Five thin leads leave a drone's electronics body through its floor, on their way to pump, flow meter and radar. Their plugs are already on, so the port is far larger than the leads. It must be closed round them afterwards.

- Port: a slot with round ends, 34 x 15 mm, through a floor 2.6 mm thick.
- Leads: five, each 3 mm in diameter. They pass square to the floor, and may be laid in any order.
- The leads must not rub on the floor's edge, nor slip when tugged lightly by hand.
- Spray and hose water come from below; dust and pesticide too.
- The closure must come out again for service, without cutting a lead.
- Two pieces of one shape may share a port: then 60,000 a year.

The plugs can't pass a snug hole, so the closure is split along the row of leads. Two equal halves fill the port, and one mould makes both. They are compression moulded in EPDM, parted at the flat face, which leaves the half-round ways open to the mould.

The ways are 2.8 mm for 3 mm leads, so the closed halves grip them. At a pitch of 5.5 mm, 2.7 mm of rubber stays between neighbours.

The middle fills the slot of 34 x 15 mm through the 2.6 mm floor. Below the floor a lip 1.5 mm thick reaches 1.5 mm past the edge all round. Above it, a lip 2 mm thick reaches 2 mm. The two hold the halves in the floor, and bend enough to be pressed in or pulled out by hand.

The part in OpenSCAD (millimetres):

```openscad
// Pump grommet.

$fn = 96;

FLOOR = 2.6;
PUMP_HOLE = [15, 34];
// for 3 mm leads: the pump's plus, minus and signal, the flow meter and the radar
PUMP_WAYS = 5;
PUMP_PITCH = 5.5;
THIN_GRIP = 2.8;
port = PUMP_HOLE;
grip = THIN_GRIP;
ways = PUMP_WAYS;
pitch = PUMP_PITCH;
eps = 0.01;

// Half of an upright slot, on the +x side
module half_slot(length, width) {
    intersection() {
        hull()
            for (side = [-1, 1])
                translate([0, side * (length - width) / 2])
                    circle(d = width);
        translate([0, -length])
            square([width, 2 * length]);
    }
}

difference() {
    union()
        for (layer = [[-1.5, 0, 3], [0, FLOOR, 0], [FLOOR, FLOOR + 2, 4]])
            translate([0, 0, layer[0]])
                linear_extrude(layer[1] - layer[0])
                    half_slot(port[1] + layer[2], port[0] + layer[2]);

    for (i = [0 : ways - 1])
        translate([0, (i - (ways - 1) / 2) * pitch, -1.5 - eps])
            cylinder(d = grip, h = FLOOR + 3.5 + 2 * eps);
}
```
